- One half of a split joint that ties a crossbar to a leg in a drone's landing gear.
- Datum: the crossing of the two tube axes, which lie in the plane z = 0. This half covers the side z > 0; a mirrored half closes the other side.
- Crossbar: aluminium tube, 25 mm outside, 1.5 mm wall, along x, starting at x = 18.
- Leg: aluminium tube, 28 mm outside, 2 mm wall. It runs through, leaning 10° from the y axis toward +x.
- Load: about 210 N along the crossbar at a 2 g landing with a full tank. The joint mustn't creep along the leg.
- The legs already stand in the frame when the crossbar is fitted, so neither tube can be slid in endwise.
- Mud, water and farm chemicals, 0 to 40 °C.
- 800 a year.

Neither tube can be slid in endwise, so the joint splits on the plane of their axes. Each half is then an open shell that draws straight from a mould. Glass-filled nylon resists the mud and doesn't corrode against the aluminium tubes.

The sleeve covers 44 mm of the leg, and the branch reaches 62 mm from the leg's axis. Walls are 3.2 mm, cut flat to 2.7 mm over the crown of the leg. The half stops 0.3 mm short of the middle plane. That leaves 0.6 mm between the halves, so the screws pinch the tubes before the halves meet.

Friction alone could creep. Three M4 screws therefore pass through the tubes too: one through the leg at x = 0, two through the crossbar at 28 and 52 mm. They carry the 210 N in shear. Their bosses end on one flat plane, 16.7 mm up, so heads and nuts sit square. A small pad near the sleeve takes the gate.

The model, in build123d:

```python
"""Tee half A."""

from math import cos, radians, sin
from build123d import *

X = Vector(1, 0, 0)
Z = Vector(0, 0, 1)
CUT = Mode.SUBTRACT
CLEAR = {3: 3.4, 4: 4.5, 5: 5.5, 6: 6.6, 8: 9.0}
LEG_D = 28
LEG_SPLAY = 10
BAR_D = 25
TEE_WALL, TEE_SLEEVE, TEE_BRANCH, TEE_SCREWS, TEE_BOSS, TEE_GAP = 3.2, 44, 62, (0, 28, 52), 16.7, 0.3
TEE_GATE = (-20.6, -15)


def outline(points):
    """A face through corners (x, y) or (x, y, radius)."""
    turn = sum(a[0] * b[1] - a[1] * b[0] for a, b in zip(points, [*points[1:], points[0]]))
    face = Face(Wire.make_polygon([p[:2] for p in (points if turn > 0 else points[::-1])]))
    for x, y, r in (p for p in points if len(p) > 2):
        face = face.fillet_2d(r, [face.vertices().sort_by_distance((x, y, 0))[0]])
    return face


def oblong(x0, x1, y0, y1, r=0):
    return outline([(x, y, r) if r else (x, y) for x, y in ((x0, y0), (x1, y0), (x1, y1), (x0, y1))])


def prism(face, start, end, plane=Plane.XY, mode=Mode.ADD, taper=0):
    """Extrudes a sketch from start to end along the plane's normal."""
    extrude(plane.offset(start) * face, abs(end - start), dir=plane.z_dir * (1 if end > start else -1), taper=taper, mode=mode)


def block(x0, x1, y0, y1, z0, z1, r=0, mode=Mode.ADD):
    prism(oblong(x0, x1, y0, y1, r), z0, z1, mode=mode)


def rod(d, at, along, length, mode=Mode.ADD):
    add(Solid.make_cylinder(d / 2, length, Plane(at, z_dir=along)), mode=mode)


def tee_leg(hand):
    return Vector(sin(radians(LEG_SPLAY)), hand * cos(radians(LEG_SPLAY)), 0)


def tee_body(hand):
    """The outside of half a tee: the crossbar runs along x."""
    leg, bar, half = LEG_D / 2, BAR_D / 2, TEE_SLEEVE / 2
    with BuildPart() as body:
        sleeve = outline([(-half, 0), (-half, leg), (1 - half, leg + TEE_WALL), (half - 1, leg + TEE_WALL), (half, leg), (half, 0)])
        revolve(sleeve.rotate(Axis.Z, hand * (90 - LEG_SPLAY)), Axis((0, 0, 0), tee_leg(hand)))
        revolve(outline([(0, 0), (0, bar + TEE_WALL), (TEE_BRANCH - 1, bar + TEE_WALL), (TEE_BRANCH, bar), (TEE_BRANCH, 0)]), Axis.X)
        with Locations(*((x, 0, TEE_BOSS) for x in TEE_SCREWS)):
            Cone(5.5, 5, 6, align=(Align.CENTER, Align.CENTER, Align.MAX))
        split(bisect_by=Plane.XY.offset(TEE_GAP))
        split(bisect_by=Plane.XY.offset(TEE_BOSS), keep=Keep.BOTTOM)
        block(TEE_GATE[0], TEE_GATE[0] + 2, hand * (TEE_GATE[1] - 2), hand * (TEE_GATE[1] + 2), TEE_GAP, 2.5)  # pad for the gate
    return body.part


def tee_room(hand):
    with BuildPart() as room:
        rod(LEG_D, tee_leg(hand) * -TEE_BRANCH, tee_leg(hand), 2 * TEE_BRANCH)
        rod(BAR_D, (0, 0, 0), X, 2 * TEE_BRANCH)
        for x in TEE_SCREWS:
            rod(CLEAR[4], (x, 0, 0), Z, TEE_BOSS)
    return room.part


hand = 1

with BuildPart() as half:
    add(tee_body(hand))
    add(tee_room(hand), mode=CUT)

result = half.part
```
